Inside a belt housing, a nut plate holds a servo motor through the 7 mm back wall and slides with it 2.5 mm either way to tension the belt, against a pull of up to 400 N. From the motor's axis at mid-travel, four M4 screws on a 70 mm circle, at 45°, come through slots and reach 6.5 mm past the wall; the housing's front wall is 32.5 mm away, its roof and floor 32 mm, with 8.5 mm corner radii. An M4 tension screw enters from the front, level with the motor's axis and 4 mm off the back wall, and the belt runs 14 mm off it. The motor must go in from behind with its 42 mm pulley already fitted. 300 a year are wanted.

A flat plate with threads does this job. It is laser-cut from 8 mm 6061-T6, then drilled and tapped in a jig. The motor screws fill 6.5 mm of the thickness, and the belt keeps 6 mm of air.

The centre hole is 43 mm, so the 42 mm pulley passes with 0.5 mm all round and the motor comes out as one unit.

The plate is 59 mm square. Slid fully outward, it still clears the front wall by 0.5 mm. Its 5 mm corner radii matter there, because square corners would strike the housing's rounded ones.

The tension screw's M4 thread enters the front edge at mid-thickness and runs through the 8 mm of metal to the centre hole. The belt's pull gives 400 / 8.8 = 45 MPa in that screw. The four motor screws then lock the position.

The part in FreeCAD (millimetres):

```python
"""Motor plate."""

import math
import FreeCAD as App
import Part
from FreeCAD import Vector

plate_w, plate_t, plate_r, plate_bore = 59, 8, 5, 43
motor_circle = 70
tap_d = 4


def circle(d, count, start):
    return [(d / 2 * math.cos(a), d / 2 * math.sin(a)) for a in (math.radians(start + 360 * k / count) for k in range(count))]


motor_holes = circle(motor_circle, 4, 45)
# motor threads
plate_taps = [Part.makeCylinder(tap_d / 2, plate_t, Vector(x, y, 0)) for x, y in motor_holes]
# jack screw thread
plate_jack_tap = Part.makeCylinder(
    tap_d / 2, (plate_w - plate_bore) / 2 + 0.2, Vector(0, -plate_w / 2, plate_t / 2), Vector(0, 1, 0)
)

plate = Part.makeBox(plate_w, plate_w, plate_t, Vector(-plate_w / 2, -plate_w / 2, 0))
corners = [e for e in plate.Edges if e.BoundBox.ZLength > plate_t / 2]
plate = plate.makeFillet(plate_r, corners)
plate = plate.cut(Part.makeCylinder(plate_bore / 2, plate_t))
for hole in [*plate_taps, plate_jack_tap]:
    plate = plate.cut(hole)

result = plate
Part.show(result)
```
